At the back of a robot's upper arm the cables turn round and enter a hollow shaft. They need a hood, which also carries the customer's two connections.

Datum is the shaft's axis at the flat rear face of the gear case; u is to the right seen from behind, v up, depth backward.

- Tapped M6 holes at u ±80, v 68 and −92.
- The main bundle, 20 mm thick, comes from below at u 0, v −163. It bends through depth 103 at v −100 and goes forward into the shaft.
- Two four-core cables for the socket and an 8 mm hose for the air fitting come up on its left, at u −16 to −20.
- A 10 mm bundle leaves to the right at u 120, v −35, depth 28.
- An electrical socket with M20 thread and an air fitting with M16 thread must face backward, clear of the bundles.

People will pull on plugs and lean on it, and weld spatter hits it. 2,000 a year.

The bundle's bend decides the depth. Its outside comes to 113 mm, so I put the back wall's inner face at 122 and the outside at 128.

The shape is an eight-sided hood, 236 mm across at the seat and 136 at the back. That taper lets it leave a metal mould easily, and at this volume gravity die casting in A356 pays. Walls of about 6 mm, with 4.7 at the thinnest, where the roof turns steep, take a leaning fitter.

Screws through the full depth would be absurdly long. Each one sits in a groove down the outside instead, with 10 mm of metal under its head, so M6 x 20 is enough and a straight key reaches it.

A notch 56 mm wide in the underside lets the main bundle and the customer's lines in, and a 46 mm one on the right lets the thin one out. Both are open towards the seat, so the hood goes on after the cables. The connections are at u −36, beside the bundle.

The model, in build123d:

```python
"""Rear cap. x runs forward along the shaft's axis, y to the left seen from behind, z up; the seat (depth 0) lies at x = -317."""

import math
from collections import namedtuple
from functools import cache
from build123d import *

THREAD = {3: (0.5, 2.5, 3.4, 6.5, 5.5, 2.5), 4: (0.7, 3.3, 4.5, 8, 7, 3), 5: (0.8, 4.2, 5.5, 10, 8.5, 4),
          6: (1, 5, 6.6, 11, 10, 5), 8: (1.25, 6.8, 9, 15, 13, 6), 10: (1.5, 8.5, 11, 18, 16, 8),
          12: (1.75, 10.2, 13.5, 20, 18, 10), 16: (2, 14, 17.5, 26, 24, 14), 20: (2.5, 17.5, 22, 33, 30, 17),
          24: (2, 22, 26, 40, 36, 19), 30: (3.5, 26.5, 33, 50, 45, 22), 36: (2, 34, 39, 58, 54, 27)}
X = Vector(1, 0, 0)
Y = Vector(0, 1, 0)


def facing(normal, x=0, y=0, z=0):
    """The work plane through a point that looks along a main direction."""
    return Plane((x, y, z), x_dir=Y * normal.X if normal.X else X, z_dir=normal)


def polar(r, angle):
    return r * math.cos(math.radians(angle)), r * math.sin(math.radians(angle))


def closed(spans):
    """A face from arcs (three points each) and single points, joined by lines."""
    edges = [Edge.make_three_point_arc(*s) for s in spans if len(s) == 3]
    edges += [Edge.make_line(a[-1], b[0]) for a, b in zip(spans, spans[1:] + spans[:1]) if (a[-1] - b[0]).length > 1e-6]
    face = Face(Wire.combine(edges)[0])
    return face if face.normal_at().Z > 0 else -face


def outline(*points, bevel=False):
    """A polygon of (u, v) or (u, v, corner radius); with bevel the third number is a chamfer."""
    spans = []
    for before, here, after in zip(points[-1:] + points[:-1], points, points[1:] + points[:1]):
        p = Vector(*here[:2])
        a, b = (Vector(*before[:2]) - p).normalized(), (Vector(*after[:2]) - p).normalized()
        half = math.radians(a.get_angle(b)) / 2
        if len(here) == 2:
            spans.append([p])
        elif bevel:
            spans += [[p + a * here[2]], [p + b * here[2]]]
        else:
            leg, rise = here[2] / math.tan(half), here[2] / math.sin(half) - here[2]
            spans.append([p + a * leg, p + (a + b).normalized() * rise, p + b * leg])
    return closed(spans)


def oblong(u0, u1, v0, v1, r):
    return outline((u0, v0, r), (u1, v0, r), (u1, v1, r), (u0, v1, r))


def belt(*circles, inset=0):
    """The outline that wraps circles (u, v, r) anticlockwise; a negative r is a hollow."""
    hubs = [(Vector(u, v), r - inset) for u, v, r in circles]
    leave = [math.degrees(math.atan2((q - p).Y, (q - p).X) - math.acos((r - s) / (q - p).length))
             for (p, r), (q, s) in zip(hubs, hubs[1:] + hubs[:1])]
    spans = []
    for (p, r), start, end in zip(hubs, leave[-1:] + leave[:-1], leave):
        wrap = (end - start) % 360 if r > 0 else -((start - end) % 360)
        spans.append([p + Vector(*polar(r, start + wrap * t)) for t in (0, 0.5, 1)])
    return closed(spans)


def disc(r, u=0, v=0):
    return Pos(u, v) * Face(Wire.make_circle(r))


def pad(plane, face, height, draft=0, edge=0):
    """An extrusion from the plane, with draft, and its far edge rounded."""
    with BuildPart() as lump:
        extrude(plane * face, amount=height, dir=plane.z_dir)
        if draft:
            walls = [f for f in lump.faces() if abs(f.normal_at().dot(plane.z_dir)) < 0.01]
            add(lump.solid().draft(walls, plane, draft), mode=Mode.REPLACE)
        if edge:
            fillet(lump.faces().sort_by(Axis(plane.origin, plane.z_dir))[-1].edges(), edge)
    return lump.part


def turned(*profile):
    """A body of revolution about z from (r, z) or (r, z, chamfer)."""
    with BuildPart() as lump:
        revolve(Plane.XZ * outline(*profile, bevel=True), Axis.Z)
    return lump.part


def tapering(plane, *levels):
    """A ruled body through (height, face) over a plane."""
    return Solid.make_loft([(plane.offset(h) * face).outer_wire() for h, face in levels], ruled=True)


Screws = namedtuple("Screws", "size length grip plane points")
Holes = namedtuple("Holes", "plane points d depth tap thread sunk_d sunk reamed through pointed", defaults=(0, 0, 0, 0, False, False, False))
Bore = namedtuple("Bore", "plane d depth lead close", defaults=(1, False))
Faced = namedtuple("Faced", "plane d", defaults=(0,))  # all that lies in the plane, or within d of its origin
Groove = namedtuple("Groove", "plane d width")  # in a bore, rising from the plane


def clear(screws, sunk=0, plane=None, depth=None):
    """Clearance holes for the screws, with a counterbore that rises by sunk above the head's seat."""
    sizes = THREAD[screws.size]
    return Holes(plane or screws.plane, screws.points, sizes[2], depth or screws.grip, sunk_d=sizes[3], sunk=sunk, through=True)


def machine(features):
    """Cuts the bores and holes out of the part that is being built."""
    cutters = []
    for f in features:
        if isinstance(f, Bore):
            mouth = [(f.d / 2, -f.lead), (f.d / 2 + f.lead, 0)] if f.lead else [(f.d / 2, 0)]
            cutters.append(f.plane * turned((0, -f.depth), (f.d / 2, -f.depth), *mouth, (0, 0)))
        elif isinstance(f, Groove):
            cutters.append(pad(f.plane, disc(f.d / 2), f.width))
        elif isinstance(f, Holes):
            steps = [(f.sunk_d, f.sunk, 0), (f.tap, 0, -f.thread), (f.d, -f.thread, -f.depth)]
            wall = [(d / 2, z) for d, top, bottom in steps if top > bottom for z in (top, bottom)]
            cutter = turned((0, wall[0][1]), *wall, (0, -f.depth - 0.3 * f.d * f.pointed))
            cutters += [f.plane.location * Pos(*point) * cutter for point in f.points]
    if cutters:
        add(cutters, mode=Mode.SUBTRACT)


INLET_HOLES = {"Power": ((-28, 0), 50), "Signal": ((44, 0), 25), "User": ((24, 38), 20), "Air": ((24, -38), 16)}  # place on another plate, not used here, and thread


def from_behind(x, u=0, v=0):
    """A plane across the shaft's axis that looks backward; u runs to the right seen from behind."""
    return facing(-X, x, -u, v)


COVER_BACK = -317
CAP_BACK = -445
CAP_SCREWS = Screws(6, 20, 10, from_behind(COVER_BACK - 10), ((-80, 68), (80, 68), (-80, -92), (80, -92)))
CAP_LEVELS = ((0, 118, 58, -12), (70, 106, 52, -21), (COVER_BACK - CAP_BACK, 68, 36, -48))  # height; half width, half side and middle of the octagon
CAP_WALL = 6
OUTLETS_AT = {"User": (-36, -68), "Air": (-36, -28)}  # signals, power and air for the tool
REAR_CAP_CUTS = [Faced(facing(X, COVER_BACK)), clear(CAP_SCREWS, plane=facing(X, COVER_BACK)),
                 *(Holes(from_behind(CAP_BACK), (at,), INLET_HOLES[kind][1] + 0.5, CAP_WALL, through=True) for kind, at in OUTLETS_AT.items())]


def octagon(half, side, r):
    return outline(*((*p, r) for p in ((half, -side), (half, side), (side, half), (-side, half), (-half, side), (-half, -side), (-side, -half), (side, -half))))


def cap_flutes(height, wall):
    """The grooves in which the cap's screws sit."""
    return [pad(from_behind(COVER_BACK - height), belt((u, v, 8), (1.5 * u, 1.5 * v + 6, 16), inset=-wall), 130, -2) for u, v in CAP_SCREWS.points]


@cache
def rear_cap_skin():
    with BuildPart() as cap:
        add(tapering(from_behind(COVER_BACK), *((h, Pos(0, v) * octagon(half, side, 24)) for h, half, side, v in CAP_LEVELS)))
        add(cap_flutes(CAP_SCREWS.grip, 0), mode=Mode.SUBTRACT)
    return cap.part


@cache
def rear_cap_rooms():
    seat = from_behind(COVER_BACK)
    with BuildPart() as room:
        add(tapering(seat, *((min(h, COVER_BACK - CAP_BACK - CAP_WALL), Pos(0, v) * octagon(half - CAP_WALL - 1, side - 3, 18)) for h, half, side, v in CAP_LEVELS)))
        add(cap_flutes(0, CAP_WALL), mode=Mode.SUBTRACT)
        # Notches for the main bundle and the customer's lines below, and for the thin bundle on the right
        add(pad(seat, oblong(-28, 28, -150, -90, 10), 119, 3))
        add(pad(seat, oblong(100, 150, -56, -10, 10), 50, 3))
    return room.part


with BuildPart() as cap:
    add(rear_cap_skin())
    add(rear_cap_rooms(), mode=Mode.SUBTRACT)
    machine(REAR_CAP_CUTS)

result = cap.part
```
